This part holds an encoder's light source and circuit board in line with a turning glass disc, at up to about 95 °C; 50,000 are needed a year. On the motor's rear seat, the datum, are a 14 mm bore on the axis, a 2 mm hole at (0, 13.8) and M2 threads at (±13.8, 0), whose screws come through the board. The board, 33 mm across, lies at 11 mm height with 1.55 mm holes at radius 14.7 mm, 35° and 205°; the disc, 22 mm across, turns at 8.3 to 9.3 mm on a 12 mm hub that starts at 1.9 mm and may move 0.6 mm each way, with a set screw at 4.8 mm height to be reached from 70°; the 3 mm lamp, with a 3.8 mm flange, stands at (0, -9.5), its leads rise at radius 14 mm, and the cover leaves 34 mm across.

Lamp and board must line up without adjustment, so one moulding locates both. PBT-GF30 is stiff and stands the heat.

It is a cup, 33 mm across and 11 mm high, with a wall that thins by its draft from 1.2 mm at the floor to 0.9 mm at the rim. Below, a spigot of 13.94 mm and a peg of 1.96 mm fix centre and angle; above, two 1.5 mm pegs do the same for the board. Two bosses carry the screws' clamp straight from board to seat. They stay 0.6 mm clear of the disc.

The lamp sits in a holder that rises to 6 mm above the seat, with a 4 mm bore, slotted outward for its leads, which rise between disc and wall. The floor is 1.2 mm thick, so the hub keeps 0.7 mm above it and can still move down 0.6 mm. A notch 3 mm wide, open at the rim, lets a key reach the set screw and needs no slide in the mould. Inside corners along the wall are rounded by 0.6 to 0.7 mm.

The model, in CadQuery:

```python
"""Optics carrier. A cup round the disc, on a pilot and a peg: it holds the emitter and carries the board on two pegs. A key reaches the hub's screw through its notch."""

import math
import cadquery as cq

LEAD_IN = 0.3
SMALL_CLEAR = 2.3
ENCODER_SEAT_AT = 76
CARRIER_PILOT_D = 14
CARRIER_PEG_HOLE = 2
ENCODER_SCREW_R = 13.8
ENCODER_SCREWS = [(ENCODER_SCREW_R, 0), (-ENCODER_SCREW_R, 0)]
KEY_ANGLE = 250
ENCODER_TURN = 180
BOARD_AT = 87
BOARD_D = 33
BOARD_T = 1.2
TRACK_R = 9.5
HUB_SCREW_AT = 80.8
CARRIER_WALL, CARRIER_BOSS_D, CARRIER_SPIGOT_H, HOLDER_H, KEY_NOTCH_W = 1.2, 4.4, 1.6, 6, 3
CARRIER_FLOOR_R, CARRIER_BOSS_R = CARRIER_WALL / 2, 0.7  # round the cup's floor, and where its bosses meet the wall
BOARD_PEG_D = 1.5
BOARD_PEG_R = 14.7
BOARD_PEG_ANGLES = [35, 205]
EMITTER_FLANGE_D = 3.8
LEAD_PITCH = 2.54


def polar(radius, angle):
    return radius * math.cos(math.radians(angle)), radius * math.sin(math.radians(angle))


def level(z):
    return cq.Workplane("XY", origin=(0, 0, z))


def pads(length, width, radius, centres):
    return cq.Sketch().push(centres).rect(length, width).reset().vertices().fillet(radius)


CARRIER_PEG = (0, ENCODER_SCREW_R)
BOARD_PEGS = [polar(BOARD_PEG_R, angle) for angle in BOARD_PEG_ANGLES]


def in_ring(low, high, inner, outer):
    """A filter for the edges whose middles lie between two heights and two radii."""
    def inside(edge):
        middle = edge.positionAt(0.5)
        return low < middle.z < high and inner < math.hypot(middle.x, middle.y) < outer
    return inside


height, r, spigot = BOARD_AT - ENCODER_SEAT_AT, BOARD_D / 2, CARRIER_PILOT_D / 2 - 0.03
hole = spigot - CARRIER_WALL

carrier = (
    cq.Workplane("XZ")
    .polyline([(hole, -CARRIER_SPIGOT_H), (spigot - LEAD_IN, -CARRIER_SPIGOT_H), (spigot, LEAD_IN - CARRIER_SPIGOT_H), (spigot, 0), (r, 0),
               (r - 0.16, height), (r - CARRIER_WALL + 0.14, height), (r - CARRIER_WALL, CARRIER_WALL), (hole + 0.05, CARRIER_WALL)])
    .close()
    .revolve(360, (0, 0), (0, 1))
)

bosses = (
    level(CARRIER_WALL)
    .placeSketch(pads(CARRIER_BOSS_D + 0.2, CARRIER_BOSS_D, 1.6, ENCODER_SCREWS))
    .extrude(height - CARRIER_WALL, taper=0.8)
)
peg_bosses = level(CARRIER_WALL).pushPoints(BOARD_PEGS).circle(BOARD_PEG_D).extrude(height - CARRIER_WALL, taper=0.6)
carrier = carrier.union(bosses).union(peg_bosses)
carrier = carrier.edges().filter(in_ring(2 * CARRIER_WALL, height - 1, BOARD_PEG_R, r - CARRIER_WALL / 2)).fillet(CARRIER_BOSS_R)
carrier = carrier.edges().filter(in_ring(CARRIER_WALL / 2, 2 * CARRIER_WALL, spigot, r)).fillet(CARRIER_FLOOR_R)

holder = level(CARRIER_WALL).center(0, -TRACK_R).circle(EMITTER_FLANGE_D / 2 + 1.1).extrude(HOLDER_H - CARRIER_WALL, taper=1)
emitter = level(HOLDER_H).center(0, -TRACK_R).circle(EMITTER_FLANGE_D / 2 + 0.1).extrude(CARRIER_WALL - HOLDER_H, taper=0.6)
leads = (
    level(HOLDER_H)
    .placeSketch(pads(LEAD_PITCH + 0.7, EMITTER_FLANGE_D, 0.3, [(0, -TRACK_R - EMITTER_FLANGE_D / 2)]))
    .extrude(CARRIER_WALL - HOLDER_H, taper=0.6)
)
screws = level(height).pushPoints(ENCODER_SCREWS).circle((SMALL_CLEAR + 0.1) / 2).extrude(-height, taper=0.6)
carrier = carrier.union(holder).cut(emitter).cut(leads).cut(screws)

board_pegs = (
    level(height)
    .pushPoints(BOARD_PEGS)
    .circle(BOARD_PEG_D / 2)
    .extrude(BOARD_T + LEAD_IN, taper=0.6)
    .faces(">Z")
    .edges()
    .fillet(LEAD_IN)
)
carrier_peg = (
    level(0)
    .center(*CARRIER_PEG)
    .circle((CARRIER_PEG_HOLE - 0.04) / 2)
    .extrude(-CARRIER_SPIGOT_H + 0.1, taper=0.6)
    .faces("<Z")
    .edges()
    .fillet(LEAD_IN)
)
notch = (
    level(height)
    .placeSketch(pads(4 * CARRIER_WALL, KEY_NOTCH_W, 0.3, [(r - CARRIER_WALL / 2, 0)]))
    .extrude(HUB_SCREW_AT - KEY_NOTCH_W / 2 - BOARD_AT, taper=1)
    .rotate((0, 0, 0), (0, 0, 1), KEY_ANGLE - ENCODER_TURN)
)

result = carrier.union(board_pegs).union(carrier_peg).cut(notch)
```
